This gear sits on a servo motor's shaft and drives the first stage of a robot's forearm gearbox, in oil, with up to 12 N m in either direction. Measured from the motor's flange, the 14 mm shaft has a shoulder at 4 mm, ends at 30 mm, and has a 5 mm key that stands 2 mm proud and a centre thread for an end screw with a washer 18 mm across and 1.5 thick; the mating wheel has 73 teeth of module 1.25, lies from 22 to 31 mm, and its axis is 60 mm away. Motor and gear go in together through a 33 mm hole in a plate that reaches from the flange to 20 mm; 1,500 are made a year.

Centre distance and module fix the tooth count: 2 x 60 / 1.25 - 73 = 23. The tips are then 31.25 mm across and pass the 33 mm hole.

The teeth are 10 mm wide and overlap the wheel by 0.5 mm at each side. At 12 N m they carry 12 / 0.0144 = 830 N, which is about 220 MPa at the root over 9 mm. Case-hardened 16MnCr5 takes that, and its flanks resist wear.

A hub of 25 mm reaches back to the shaft's shoulder. It is thinner than the tooth root of 25.6 mm, so the hob runs out over it freely. Above the keyway it keeps 3.2 mm of wall.

The washer's seat, 19 mm across and 1 mm deep, lies 0.5 mm beyond the shaft's end. The end screw therefore clamps the gear against the shoulder and not the washer against the shaft. The blank is turned, hobbed and hardened, and the bore is ground last.

CAD program (build123d, mm):

```python
"""Pinion 4. z = 0 is the teeth's face toward the motor, 21.5 mm from the motor's flange; +z points away from the motor."""

import math
from itertools import pairwise
from typing import NamedTuple
from build123d import *

class Bore(NamedTuple):
    """A stepped seat with a lead-in: (diameter, depth) for each step."""
    side: str
    at: float
    spots: list
    steps: list
    seat: tuple = ()  # the face round it: diameter, height


class Pocket(NamedTuple):
    side: str
    at: float
    spots: list
    size: tuple
    corner: float
    depth: float
    turn: float = 0


class Round(NamedTuple):
    """A turned shape along z: (diameter, where it ends) for each step, outside and inside."""
    start: float
    outside: list
    inside: list = ()
    lead: tuple = ()  # the cone that leads a seal's lip on: at which edge, how deep, how long


class Teeth(NamedTuple):
    module: float
    count: int
    start: float
    end: float
    set_to: float | None = None  # the backlash of a mesh that is set at assembly, or of a spline

    @property
    def tip(self):
        return self.module * (self.count + 2)

    @property
    def thinned(self):
        """What comes off each tooth: half the mesh's backlash."""
        return (BACKLASH * self.module if self.set_to is None else self.set_to) / 2


class Gear(NamedTuple):
    teeth: Teeth
    blank: Round
    key: tuple = ()


class Motor(NamedTuple):
    square: float
    length: float
    flange: float
    spigot: float
    circle: float
    screw: int
    shaft: float
    shaft_length: float
    key: tuple


PITCH = {3: 0.5, 4: 0.7, 5: 0.8, 6: 1, 8: 1.25, 10: 1.5, 12: 1.75, 14: 2, 16: 2, 24: 3}


def polar(r, angle, centre=(0, 0)):
    return centre[0] + r * math.cos(math.radians(angle)), centre[1] + r * math.sin(math.radians(angle))


def box(x0, x1, y0, y1, r=0):
    return [(x, y, r) if r else (x, y) for x, y in ((x0, y0), (x1, y0), (x1, y1), (x0, y1))]


def gear(teeth, bore, key, hub=None, inside=None):
    """A keyed spur gear; hub: diameter, start, end."""
    d, start, end = hub or (0, teeth.start, teeth.end)
    outside = [(d, teeth.start)] * (start < teeth.start) + [(teeth.tip, teeth.end)] + [(d, end)] * (end > teeth.end)
    return Gear(teeth, Round(start, outside, inside or [(bore, end)]), key)


LEAD_IN = 0.8
EDGE = 0.5
BACKLASH = 0.04
KEY_14 = (5, 5, 8, 3)
KEY_ROOM = 0.3
WRIST_MOTOR = Motor(80, 200, 9, 70, 90, 5, 14, 30, (5, 5, 20, 3))
SHAFT_SHOULDER = 4
HOUSING_FRONT = 158
FIRST_PLANE = 180
SECOND_PLANE = 194
PINION_PLANES = {k: plane - 0.5 - HOUSING_FRONT for k, plane in ((4, FIRST_PLANE), (5, SECOND_PLANE), (6, FIRST_PLANE))}  # from the motors' flanges
WASHER_SEAT = WRIST_MOTOR.shaft_length + 0.5
PINION_4, PINION_5, PINION_6 = (gear(Teeth(1.25, count, 0, 10), 14, KEY_14, (25, SHAFT_SHOULDER - plane, 10), [(14, WASHER_SEAT - plane), (19, 10)])
                                for count, plane in zip((23, 23, 27), PINION_PLANES.values()))


def corners(points):
    """Each corner (x, y) or (x, y, radius) of a closed outline as (start, middle, end, centre) of its arc."""
    for k, corner in enumerate(points):
        p, a, b = (Vector(*q[:2]) for q in (corner, points[k - 1], points[(k + 1) % len(points)]))
        if len(corner) < 3:
            yield p, p, p, None
            continue
        u, v = (a - p).normalized(), (b - p).normalized()
        half, inward = math.acos(u.dot(v)) / 2, (u + v).normalized()
        centre = p + inward * (corner[2] / math.sin(half))
        yield p + u * (corner[2] / math.tan(half)), centre - inward * corner[2], p + v * (corner[2] / math.tan(half)), centre


def outline(points, plane=Plane.XY):
    """A sketch of straight lines and rounded corners."""
    arcs, edges = list(corners(points)), []
    for (start, middle, end, centre), following in zip(arcs, arcs[1:] + arcs[:1]):
        if centre is not None:
            edges.append(Edge.make_three_point_arc(start, middle, end))
        if (following[0] - end).length > 1e-6:
            edges.append(Edge.make_line(end, following[0]))
    face = Face(Wire(edges))
    return plane * (face if face.normal_at().Z > 0 else -face)


def spun(points, plane=Plane.XY):
    """A half section (radius, height), revolved about the plane's normal."""
    return plane * Solid.revolve(outline(points, Plane.XZ), 360, Axis.Z)


def across(side, at=0, spot=(0, 0)):
    """The work plane that looks toward side ("+X" ... "-Z"); spot gives the other two coordinates."""
    origin, normal, k = list(spot), [0, 0, 0], "XYZ".index(side[1])
    origin.insert(k, at)
    normal[k] = 1 if side[0] == "+" else -1
    return Plane(origin, x_dir=(0, 1, 0) if k == 0 else (1, 0, 0), z_dir=normal)


def prism(points, start, end, axis="Z"):
    """An outline in the two other coordinates, extruded along an axis."""
    way = across("+" + axis).z_dir
    sketch = outline(points, {"X": Plane.YZ, "Y": Plane.XZ, "Z": Plane.XY}[axis])
    return Solid.extrude(sketch.moved(Location(way * start)), way * (end - start))


def mouths(feature, lift=0):
    """Where a feature's holes begin, or what lies so far above them."""
    return [across(feature.side, feature.at, spot).offset(lift).location for spot in feature.spots]


def cutter(feature):
    """What one hole, seat or pocket takes away, below z = 0."""
    if isinstance(feature, Pocket):
        u, v = feature.size
        return prism(box(-u / 2, u / 2, -v / 2, v / 2, feature.corner), -feature.depth, 1).rotate(Axis.Z, feature.turn)
    if isinstance(feature, Bore):
        steps, lead = feature.steps, LEAD_IN
    elif 0 < feature.thread < feature.depth:
        steps, lead = [(feature.d, feature.thread), (feature.d - PITCH[feature.d], feature.depth)], 0
    else:
        steps, lead = [(feature.d, feature.depth)], 0
    r = steps[0][0] / 2
    wide, high = feature.seat or (2 * (r + lead), 0.5)
    points = [(0, high), (wide / 2, high)] + [(wide / 2, 0)] * bool(feature.seat) + [(r + lead, 0)] * bool(lead or feature.seat) + [(r, -lead)] * bool(lead)
    for (d, depth), (following, _) in pairwise([*steps, (0, 0)]):
        points += [(d / 2, -depth), (following / 2, -depth)]
    return spun(points)


def cut(*features):
    """Machines holes, seats and pockets into the part that is being built."""
    for feature in features:
        with Locations(*mouths(feature)):
            add(cutter(feature), mode=Mode.SUBTRACT)


def contour(start, steps, way=1, lead=()):
    """The (radius, z) line of turned steps, outside (way 1) or inside (-1); edges are chamfered, but not those of grooves."""
    radii, levels, points = [d / 2 for d, _ in steps], [start, *(z for _, z in steps)], []
    narrow = [0 < k < len(radii) - 1 and levels[k + 1] - levels[k] < 3.5 and way * radii[k] < min(way * radii[k - 1], way * radii[k + 1])
              for k in range(len(radii))]
    for k, r in enumerate(radii):
        for other, z, inward in ((k - 1, levels[k], 1), (k + 1, levels[k + 1], -1)):
            proud = not 0 <= other < len(radii) or way * (r - radii[other]) > 1.5 * EDGE and not narrow[other]
            broken = r and proud and levels[k + 1] - levels[k] > 2 * EDGE
            deep, long = lead[1:] if z in lead[:1] else (EDGE, EDGE)
            points += [(r - way * deep, z), (r, z + inward * long)][::inward] if broken else [(r, z)]
    return points


def half_section(shape):
    """The sketch that a turned shape is revolved from."""
    inside = contour(shape.start, shape.inside or [(0, shape.outside[-1][1])], -1)
    return outline(contour(shape.start, shape.outside, lead=shape.lead) + inside[::-1], Plane.XZ)


def gap_angle(teeth, r):
    """Half the angle of a 20 degree involute tooth gap at radius r."""
    def involute(angle):
        return math.tan(angle) - angle
    base = teeth.module * teeth.count / 2 * math.cos(math.radians(20))
    return math.degrees((math.pi / 2 + teeth.thinned / teeth.module) / teeth.count - involute(math.radians(20)) + involute(math.acos(min(base / r, 1))))


def tooth_gaps(teeth):
    """The sketch of all that the hob takes away; a tooth stands on +x."""
    module, count = teeth[:2]
    pitch = module * count / 2
    root, out = pitch - 1.25 * module, pitch + 1.1 * module
    foot = max(pitch * math.cos(math.radians(20)), root + 0.3 * module)
    flank = [(r, gap_angle(teeth, r)) for r in (foot, (foot + out) / 2, out)]
    floor = flank[0][1] - math.degrees(0.2 * module / root)
    edges = []
    for k in range(count):
        middle = (k + 0.5) * 360 / count
        before, after = ([polar(r, middle + s * a) for r, a in flank] for s in (-1, 1))
        bottom = [before[0], polar(root, middle - floor), polar(root, middle + floor), after[0]]
        edges += [Edge.make_three_point_arc(*before[::-1]), *(Edge.make_line(a, b) for a, b in pairwise(bottom)),
                  Edge.make_three_point_arc(*after), Edge.make_line(after[2], polar(out, middle + 360 / count - flank[2][1]))]
    return Plane.XY.offset(teeth.start) * Face(Wire.make_circle(out + 2), [Wire(edges)])


def keyway(key, bore, start, end):
    width, height, _, sunk = key
    return prism(box(0, bore / 2 + height - sunk + KEY_ROOM, -width / 2, width / 2), start, end)


def hobbed(teeth):
    extrude(tooth_gaps(teeth), teeth.end - teeth.start, dir=(0, 0, 1), mode=Mode.SUBTRACT)


def spur(wheel, *features):
    with BuildPart() as piece:
        revolve(half_section(wheel.blank))
        if wheel.key:
            add(keyway(wheel.key, min(wheel.blank.inside)[0], wheel.blank.start, wheel.blank.inside[-1][1]), mode=Mode.SUBTRACT)
        cut(*features)
        hobbed(wheel.teeth)
    return piece.part


result = spur(PINION_4)
```
